Boxes ride on narrow belt blades that rise between conveyor rollers. This plate is the blade's backbone. Two per machine, 800 a year.

Datum: the deck's top at the blade's middle; x across, y along, z up, mm. The plate's inner face is at x 12, and wheels and belt run on the −x side of it. A sheet cover closes the blade beyond them: its inner face is at x −12.5, and its end tabs leave 347 mm for the plate's length. M6 screws hold wheel axles at y 0, ±82 and ±154, and slide bars at y ±118 and −41, all at z 53. A tension wheel, 34 across, sits at y 41 and is set between z 36 and 45. A force gauge pushes it down from above at x −3, and needs guiding there. The belt's top is at z 71.

The deck has M6 threads at x 27.5, y ±150. With the deck raised, 50 mm rollers lie at x ±55, z 39. One blade may carry a whole 50 kg box. Dry, dusty air.

All axles stick out from one side, so the belt can go on from the other. The load hangs beside the plate: 490 N × 13.5 mm = 6.6 N m in the upright, spread over 346 mm of length. In 3 mm sheet that is 13 MPa. The foot bears far more, as only two screws hold it down. It tips about the bend's edge at x 18, with 490 N × 18 mm = 8.8 N m, and the screws sit 9.5 mm further out. With the box over one end, one screw pulls with 930 N, and some 31 mm of the foot's length bends beside it: about 190 MPa. S235 yields at 235 MPa, so S235, laser cut, bent and powder coated, is enough, with little to spare at the screws.

The foot turns outward to x 36, under the roller, with holes on the deck's threads. The upright is 65 high, below the belt's top, and has 6.6 mm holes for the axles and bars.

For the tension wheel there is an upright slot, 6.6 wide, so its screw can clamp at any height. Above it a 44 mm wide tongue bends over the wheel at z 67, with an 11 mm hole that guides the gauge. Its underside at 64 clears the wheel's flange by 2 mm at the top of the slot.

The part in build123d (millimetres):

```python
"""Mirrored blade plate."""

import functools
import math
from build123d import *

SHEET = 3
CLEAR = {2: 2.2, 2.5: 2.9, 3: 3.4, 4: 4.5, 5: 5.5, 6: 6.6, 8: 9}
BLADE_LENGTH, BLADE_HEIGHT, BLADE_CORNER = 350, 65, 12
PLATE_X, COVER_X = -12, 12.5  # inner faces
FOOT, FOOT_SCREW = 21, 12.5  # from the outer face
PLATE_SCREW_Y = 150
IDLER_Z, IDLER_MID, IDLER_END = 53, 82, 154
IDLER_YS = [-IDLER_END, -IDLER_MID, 0, IDLER_MID, IDLER_END]
TENSION_Y = IDLER_MID / 2
TENSION_SLOT = (36, 45)
BRIDGE_WIDTH, BRIDGE_TOP, BRIDGE_HOLE = 44, 67, 11
SHORT_SLIDE_Y, LONG_SLIDE_Y = (IDLER_MID + IDLER_END) / 2, -IDLER_MID / 2


def outline(points, radius, keep=()):
    """A polygon whose corners are rounded, but for those in keep."""
    with BuildSketch() as sketch:
        area = sum(a[0] * b[1] - b[0] * a[1] for a, b in zip(points, points[1:] + points[:1]))
        Polygon(*(points if area > 0 else points[::-1]), align=None)
        fillet([v for v in sketch.vertices() if all(math.dist((v.X, v.Y), k) > 0.01 for k in keep)], radius)
    return sketch.sketch


def hanging(edge, root, radius):
    """A flange between a shaped edge and the straight line at root."""
    ends = [(edge[-1][0], root), (edge[0][0], root)]
    return outline(edge + ends, radius, ends)


def bend(start, end, flat_a, flat_b, t):
    """A right-angled bend whose outer corner would run from start to end; the two flats leave it along flat_a and flat_b."""
    start, end, a, b = Vector(start), Vector(end), Vector(flat_a), Vector(flat_b)
    with BuildPart() as part:
        plane = Plane(start + (a + b) * 2 * t, x_dir=-a, z_dir=a.cross(b))
        with BuildSketch(plane):
            Circle(2 * t)
            Circle(t, mode=Mode.SUBTRACT)
            Rectangle(2 * t, 2 * t, align=Align.MIN, mode=Mode.INTERSECT)
        extrude(amount=(end - start).length, dir=end - start)
    return part.part


@functools.cache
def make_blade_plate():
    half, outer = BLADE_LENGTH / 2 - 2, PLATE_X - SHEET
    bridge_root = BRIDGE_TOP - 2 * SHEET
    with BuildPart() as plate:
        with BuildSketch(Plane.YZ.offset(outer)):
            add(hanging([(-half, BLADE_HEIGHT), (half, BLADE_HEIGHT)], 2 * SHEET, BLADE_CORNER))
            with Locations((TENSION_Y, bridge_root)):
                Rectangle(BRIDGE_WIDTH + 2 * SHEET, 10, align=(Align.CENTER, Align.MIN), mode=Mode.SUBTRACT)
                with GridLocations(BRIDGE_WIDTH + SHEET, 0, 2, 1):
                    SlotCenterToCenter(SHEET, SHEET, rotation=90, mode=Mode.SUBTRACT)  # bend reliefs
            with Locations(*[(y, IDLER_Z) for y in (*IDLER_YS, SHORT_SLIDE_Y, -SHORT_SLIDE_Y, LONG_SLIDE_Y)]):
                Circle(CLEAR[6] / 2, mode=Mode.SUBTRACT)
            with Locations((TENSION_Y, sum(TENSION_SLOT) / 2)):
                SlotCenterToCenter(TENSION_SLOT[1] - TENSION_SLOT[0], CLEAR[6], rotation=90, mode=Mode.SUBTRACT)
        extrude(amount=SHEET)
        add(bend((PLATE_X, -half, 0), (PLATE_X, half, 0), (-1, 0, 0), (0, 0, 1), SHEET))
        with BuildSketch():  # foot
            ends = [(outer - SHEET, half), (outer - SHEET, -half)]
            add(outline([(outer - FOOT, -half), (outer - FOOT, half), *ends], 4, ends))
            with Locations(*[(outer - FOOT_SCREW, k * PLATE_SCREW_Y) for k in (1, -1)]):
                Circle(CLEAR[6] / 2, mode=Mode.SUBTRACT)
        extrude(amount=SHEET)
        y0, y1 = TENSION_Y - BRIDGE_WIDTH / 2, TENSION_Y + BRIDGE_WIDTH / 2
        add(bend((outer, y0, BRIDGE_TOP), (outer, y1, BRIDGE_TOP), (1, 0, 0), (0, 0, -1), SHEET))
        with BuildSketch(Plane.XY.offset(BRIDGE_TOP)):  # bridge over the tension wheel, with a hole for the force gauge
            ends = [(PLATE_X + SHEET, y1), (PLATE_X + SHEET, y0)]
            add(outline([(COVER_X, y0), (COVER_X, y1), *ends], 2, ends))
            with Locations((3, TENSION_Y)):
                Circle(BRIDGE_HOLE / 2, mode=Mode.SUBTRACT)
        extrude(amount=-SHEET)
    return plate.part


@functools.cache
def make_mirrored_blade_plate():
    with BuildPart() as plate:
        add(make_blade_plate())
        mirror(about=Plane.YZ, mode=Mode.REPLACE)
    return plate.part


result = make_mirrored_blade_plate()
```
